The finished coil of an open transformer needs a cover that holds the last turns down and insulates them from the core's outer legs.

- Coil surface: a rounded rectangle, 55.6 mm wide and 71.5 mm high, with 15 mm corners. The last layer stands up in ridges about 0.1 mm high.
- End flanges: 39 mm apart, reaching 28.2 mm sideways and at least 40.7 mm up and down from the coil's axis.
- Core legs: flat faces 28.6 mm to each side of the axis. A film 0.125 mm thick is added there, and the coil must still slide in freely.
- Circuit underneath: 24 V.
- Heat and process: class 105, then a varnish dip and baking.
- The corner between coil and flange must be closed as well.

Only 28.6 − 27.8 = 0.8 mm lies between the coil's side and the leg, so the cover has to be thin. Adhesive polyester tape, 0.15 mm thick, is wound on while the coil is still on the spindle. It holds itself, needs no fastening and suits class 105. With the 0.1 mm ridges and the 0.125 mm film, 0.4 mm stays free for sliding in.

The tape follows the ridged last layer and lies flat on each crest. It spans the full 39 mm, and its edges turn up against both flanges, closing the corner where a straight-cut edge could leave a gap. Above and below the core this lip reaches 1.3 mm out from the coil's surface. On the two sides it ends with the flanges after 0.4 mm, so that nothing catches on the legs.

CAD program (CadQuery, mm):

```python
"""Outer wrap. Ridged by the last layer, and turned up against the flanges as far as they reach."""

import cadquery as cq

CORE_W = 85.8
LEG = CORE_W / 6
TONGUE = 2 * LEG
STACK = 35
BOBBIN_L = 42
TONGUE_PLAY = 0.4
STACK_PLAY = 0.6
BORE_R = 0.5
SIDE_WALL = 1.1
CROWN_WALL = 1.5
BORE_W, BORE_H = TONGUE + TONGUE_PLAY, STACK + STACK_PLAY
TUBE_W, TUBE_H, TUBE_R = BORE_W + 2 * SIDE_WALL, BORE_H + 2 * CROWN_WALL, BORE_R + SIDE_WALL
FLANGE_W = 56.4
FLANGE_H = 81.4
FLANGE_T = 1.5
PRIMARY_ENAMEL = 0.334
SECONDARY_ENAMEL = 1.316
COIL_L = BOBBIN_L - 2 * FLANGE_T
BULGE, CORNER_GROWTH = 1.35, 1.1  # the turns stand further out above and below the core
INNER_LAYERS, OUTER_LAYERS, SECONDARY_LAYERS = 8, 10, 4  # with room for 104, 83 and 23 turns; even, so all ends lie at the front
FILM, BARRIER, BOW = 0.1, 0.3, 1.05  # the layers count as not nested, and as bowed by 5%
INNER_BUILD = round(BOW * INNER_LAYERS * PRIMARY_ENAMEL, 1)
OUTER_BUILD = round(BOW * OUTER_LAYERS * PRIMARY_ENAMEL, 1)
SECONDARY_BUILD = round(BOW * SECONDARY_LAYERS * SECONDARY_ENAMEL, 1)
OUTER_AT = INNER_BUILD + FILM
BARRIER_AT = OUTER_AT + OUTER_BUILD
SECONDARY_AT = BARRIER_AT + BARRIER
WRAP_AT = SECONDARY_AT + SECONDARY_BUILD
WRAP_T, WRAP_LIP = 0.15, 1.3
RIDGES, RIDGE_W, RIDGE_H, RIDGE_FLANK = 14, 1.3, 0.1, 0.2  # the tape lies flat on each crest


def turn(build):
    """Width, height and corner radius of a turn that lies so far out from the tube."""
    return TUBE_W + 2 * build, TUBE_H + 2 * BULGE * build, TUBE_R + CORNER_GROWTH * build


width, height, radius = turn(WRAP_AT)
x, y = width / 2, height / 2
path = (
    cq.Workplane("XY")
    .moveTo(x, radius - y)
    .lineTo(x, y - radius)
    .tangentArcPoint((-radius, radius))
    .lineTo(radius - x, y)
    .tangentArcPoint((-radius, -radius))
    .lineTo(-x, radius - y)
    .tangentArcPoint((radius, -radius))
    .lineTo(x - radius, -y)
    .tangentArcPoint((radius, radius))
    .close()
)

crest, foot = RIDGE_W / 2, RIDGE_W / 2 + RIDGE_FLANK
end = COIL_L / 2
profile = [(0, -end), (WRAP_LIP, -end), (WRAP_LIP, WRAP_T - end), (WRAP_T, WRAP_T - end)]
for i in range(RIDGES):
    z = (i - (RIDGES - 1) / 2) * COIL_L / (RIDGES + 1)
    profile += [
        (WRAP_T, z - foot),
        (WRAP_T + RIDGE_H, z - crest),
        (WRAP_T + RIDGE_H, z + crest),
        (WRAP_T, z + foot),
    ]
profile += [(WRAP_T, end - WRAP_T), (WRAP_LIP, end - WRAP_T), (WRAP_LIP, end), (0, end)]

wrap = (
    cq.Workplane("XZ", origin=(x, radius - y, 0))
    .polyline(profile)
    .close()
    .sweep(path)
    .intersect(cq.Workplane("XY").box(FLANGE_W, FLANGE_H, BOBBIN_L))
)

result = wrap
```
